- Lets a user clamp small samples quickly on the table of a welding cell, against two edges at a right angle.
- Datum: the plate's front left corner on the table; x right, y back.
- Table: M6 threads at (122, 41), (284, 41), (284, 191) and (86, 156).
- Two toggle clamps, 900 N each. Their soles have four M4 holes, 26 × 22 apart, and the spindle presses 60 ahead of the sole's middle. As set, its tip is level with the sole.
- The sample lies on the table itself, about 8 thick or packed up to that. The spindles press at (50, 211) and (117, 258), from two sides.
- Room: x −30 to 500, y from −240 back.
- Spatter lands on it.
- 12 a year.

The sample has to lie on the table with a stop on two sides, so the plate gets a notch in its rear left corner, 137 × 124 mm. The notch's edges are the stops. One clamp reaches in from the front and one from the right.

The plate is 320 × 310 mm and 8 mm thick, which puts the clamps' soles level with an 8 mm sample. That thickness also gives their M4 screws one and a half diameters of thread. It is laser-cut aluminium, then drilled and tapped. Corners are rounded by 2 mm, the inner one too, so a sharp-cornered sample needs its corner broken.

The right-hand clamp is the hard case. Its 900 N lift the plate 95 mm beyond the nearest line of table screws. Across the 183 mm wide strip that is 85,500 / 1,950 = 44 MPa. The spindle also pulls 112 mm to the left of the strip's middle and twists it, which adds 3 × 900 × 112 / (183 × 8²) = 26 MPa of shear. Together that is √(44² + 3 × 26²) = 63 MPa, which is safe. At the spindle the plate springs up by about 1.5 mm, 0.5 from bending and 1 from the twist over the 72 mm between notch corner and clamp, so that clamp is best set below full force.

The part in build123d (millimetres):

```python
"""Clamp plate."""

from typing import NamedTuple
from build123d import *

UP = (0, 0, 1)
CUT = Mode.SUBTRACT
G18 = 9.73  # G1/8, ISO 228
PITCH = {3: 0.5, 4: 0.7, 5: 0.8, 6: 1, 8: 1.25, 10: 1.5, 12: 1, 16: 2, 20: 1.5, G18: 0.907}
CLEARANCE = {3: 3.4, 4: 4.5, 5: 5.5, 6: 6.6, 8: 9, 10: 11}
COUNTERBORE = {4: 8, 5: 9.5, 6: 11, 8: 14, 10: 17.5}
CLAMP_PLATE = (320, 310, 8)
CLAMP_NOTCH = (137, 186)
TOGGLES, TOGGLE_HOLES = (((50, 151), 90), ((177, 258), 180)), (26, 22)


class Holes(NamedTuple):
    """A row of a piece's hole table: kind is tap, clear, cone (countersunk), ream or plain; way points out of the face."""

    kind: str
    size: float
    points: list
    way: tuple
    depth: float
    blind: bool = False
    sink: float = 0
    runout: float = 1  # of the drill, beyond the reamer

    @property
    def drill(self):
        if self.kind == "tap":
            return round(self.size - PITCH[self.size] + 0.001, 1)
        return {"ream": round(self.size - 0.14, 1), "plain": self.size}.get(self.kind) or CLEARANCE[self.size]

    @property
    def drilled(self):
        """Depth of the drill's full diameter."""
        return self.depth + self.blind * {"tap": 3 * PITCH.get(self.size, 0), "ream": self.runout}.get(self.kind, 0)

    def section(self):
        """Radius and depth, from the mouth inward."""
        r, end = self.drill / 2, self.depth + 0.1 * (not self.blind)
        if self.kind == "tap":
            steps = [(self.size / 2, 0), (self.size / 2, end)]
        elif self.kind == "ream":
            steps = [(self.size / 2 + 0.3, 0), (self.size / 2, 0.3), (self.size / 2, end)]
        elif self.kind == "cone":
            steps = [(1.12 * self.size, 0), (r, 1.12 * self.size - r), (r, end)]
        elif self.sink:
            steps = [(COUNTERBORE[self.size] / 2, 0), (COUNTERBORE[self.size] / 2, self.sink), (r, self.sink), (r, end)]
        else:
            steps = [(r, 0), (r, end)]
        if self.blind and self.drilled > end:
            steps += [(r, end), (r, self.drilled)]
        return [(0, 0), *steps, (0, steps[-1][1] + 0.6 * r * self.blind)]


def facing(point, way):
    return Plane(origin=tuple(point), z_dir=tuple(way)).location


def drill(table):
    """Cuts a hole table into the piece that is being built."""
    for holes in table.values():
        outline = Wire.make_polygon([(r, 0, -depth) for r, depth in holes.section()])
        tool = Solid.revolve(Face(outline), 360, Axis.Z)
        add([tool.moved(facing(p, holes.way)) for p in holes.points], mode=CUT)


def grid(xs, ys, zs):
    rows = [v if isinstance(v, (tuple, list, range)) else (v,) for v in (xs, ys, zs)]
    return [(x, y, z) for x in rows[0] for y in rows[1] for z in rows[2]]


def both(v, about=0):
    return (about - v, about + v)


TOGGLE_FRAMES = [Location((x, y, CLAMP_PLATE[2]), (0, 0, turn)) for (x, y), turn in TOGGLES]
TOGGLE_BASE = Holes("clear", 4, grid(both(TOGGLE_HOLES[0] / 2), both(TOGGLE_HOLES[1] / 2), 2), UP, 2)
CLAMP_PLATE_HOLES = {
    "table": Holes("clear", 6, [(x, y, CLAMP_PLATE[2]) for x, y in ((122, 41), (284, 41), (284, 191), (86, 156))], UP, CLAMP_PLATE[2]),
    "toggles": Holes("tap", 4, [tuple((frame * Pos(x, y)).position) for frame in TOGGLE_FRAMES for x, y, _ in TOGGLE_BASE.points], UP, CLAMP_PLATE[2]),
}

(w, d, t), (x, y) = CLAMP_PLATE, CLAMP_NOTCH
with BuildPart() as plate:
    with BuildSketch() as outline:
        Polygon((0, 0), (w, 0), (w, d), (x, d), (x, y), (0, y), align=None)
        fillet(outline.vertices(), 2)
    extrude(amount=t)
    drill(CLAMP_PLATE_HOLES)

result = plate.part
```
